- Job: turn a shaker's moving plate in a circle of 1.5 mm radius, at up to 1,800 rpm.
- Datum: shaft axis; z = 0 at the top face of the upper main bearing.
- Main bearings: two, bore 8, width 7, at z −7 to 0 and −24 to −17, with a spacer sleeve between them. Their inner rings are clamped together.
- Plate bearing: bore 8, z 22.5 to 29.5, centred 1.5 mm off the axis. Other cranks set its height, so it must be free to slide 0.5 mm each way.
- Belt pulley: bore 14, z 4 to 19.7, put on from above. It carries balance weights whose angle to the pin matters. Its M4 set screw points in from the pin's side at z 13.35.
- Rotating forces at top speed: 84 N at the plate bearing; 215 N opposite, at z 13.35; 130 N on the pin's side, at z −10.35.
- 2,000 a year.

The worst bending is where the 8 mm journal meets its shoulder. The three forces add up there to 84 × 26 − 215 × 13.35 − 130 × 10.35 = −2,030 N mm; over a section modulus of 50 mm³ that is 40 MPa. C45 carries this easily, so the bearings set the diameters.

The shaft is turned about two axes. The journal is 23.7 mm long under a 24 mm stack of rings and sleeve, so the end washer clamps the rings and not the steel. The body is 13.98 mm across for the pulley. The pin's 10.5 mm shoulder, though off centre, stays inside that circle, so the pulley passes over it.

The pin is 7.99 mm across and 8 mm long, from z 22 to 30: 0.01 under its bearing and 1 mm longer, which gives the float. Both ends are tapped M4. A milled seat 4.8 mm wide and 1 mm deep takes the set screw and fixes the weights' angle and height.

CAD program (FreeCAD, mm):

```python
"""Crankshaft."""

import FreeCAD as App
import Part
from FreeCAD import Vector

THROW = 1.5
BEARING_BORE = 8
BEARING_W = 7
SEAT_DEPTH = 10
CRANK_D, SLIP, SHOULDER_D, SHOULDER_H, PIN_SHOULDER_D, PIN_STEP = 14, 0.02, 11, 3.5, 10.5, 1
END_GAP = 0.3
END_THREAD = 8
END_CHAMFER = 0.4
SCREW_SEAT = (4.8, 1)
HUB_TOP = 47
SLEEVE_H = 10
MAIN_Z = HUB_TOP - SEAT_DEPTH + BEARING_W
MAIN_SPAN = 2 * BEARING_W + SLEEVE_H
PULLEY_Z = 40
BELT_Z = 44
WEIGHT_T = 12.7
BIG_HEIGHTS = (BELT_Z - PULLEY_Z, 11, WEIGHT_T)
WEIGHT_Z = PULLEY_Z + BIG_HEIGHTS[1]
SET_SCREW_Z = WEIGHT_Z + WEIGHT_T / 2
PLATE_Z = 65
PLATE_LEDGE = 1.5
PIN_Z = PLATE_Z + PLATE_LEDGE
PIN_FLOAT, PIN_SLIP = 0.5, 0.01  # the idlers set the plate's height, so its middle bearing slides on the driven pin
DRIVEN_PIN = (BEARING_BORE - PIN_SLIP, PIN_Z - PIN_FLOAT, BEARING_W + 2 * PIN_FLOAT, END_THREAD + END_GAP)
TAP_DRILL, RUN_OUT = {3: 2.5, 4: 3.3}, 2.5


def tapped(d, depth, mouth, inward):
    thread = Part.makeCylinder(d / 2, depth, mouth, inward)
    drill = Part.makeCylinder(TAP_DRILL[d] / 2, depth + RUN_OUT, mouth, inward)
    return thread.fuse(drill)


def crank(shoulder_z, span, pin_d, pin_z, pin, pin_thread):
    """Its lower shoulder lies on z = 0; the pin stands THROW toward +y."""
    journal, top = span - END_GAP, pin_z - shoulder_z
    steps = []
    for y, d, low, high in ((0, BEARING_BORE, -journal, 0), (0, SHOULDER_D, 0, SHOULDER_H), (0, CRANK_D - SLIP, SHOULDER_H, top - PIN_STEP),
                            (THROW, PIN_SHOULDER_D, top - PIN_STEP, top), (THROW, pin_d, top, top + pin)):
        steps.append(Part.makeCylinder(d / 2, high - low, Vector(0, y, low)))
    part = steps[0].multiFuse(steps[1:]).removeSplitter()
    ends = [e for e in part.Edges
            if abs(e.CenterOfMass.z + journal) < 1e-4 or abs(e.CenterOfMass.z - top - pin) < 1e-4]
    part = part.makeChamfer(END_CHAMFER, ends)
    part = part.cut(tapped(4, END_THREAD, Vector(0, 0, -journal), Vector(0, 0, 1)))
    return part.cut(tapped(4, pin_thread, Vector(0, THROW, top + pin), Vector(0, 0, -1)))


shaft = crank(MAIN_Z, MAIN_SPAN, *DRIVEN_PIN)
# the set screw's seat indexes the weights and keeps their height
seat = Part.makeBox(CRANK_D, 2 * SCREW_SEAT[1], SCREW_SEAT[0],
                    Vector(-CRANK_D / 2, CRANK_D / 2 - SCREW_SEAT[1], SET_SCREW_Z - MAIN_Z - SCREW_SEAT[0] / 2))

result = shaft.cut(seat).removeSplitter()
Part.show(result)
```
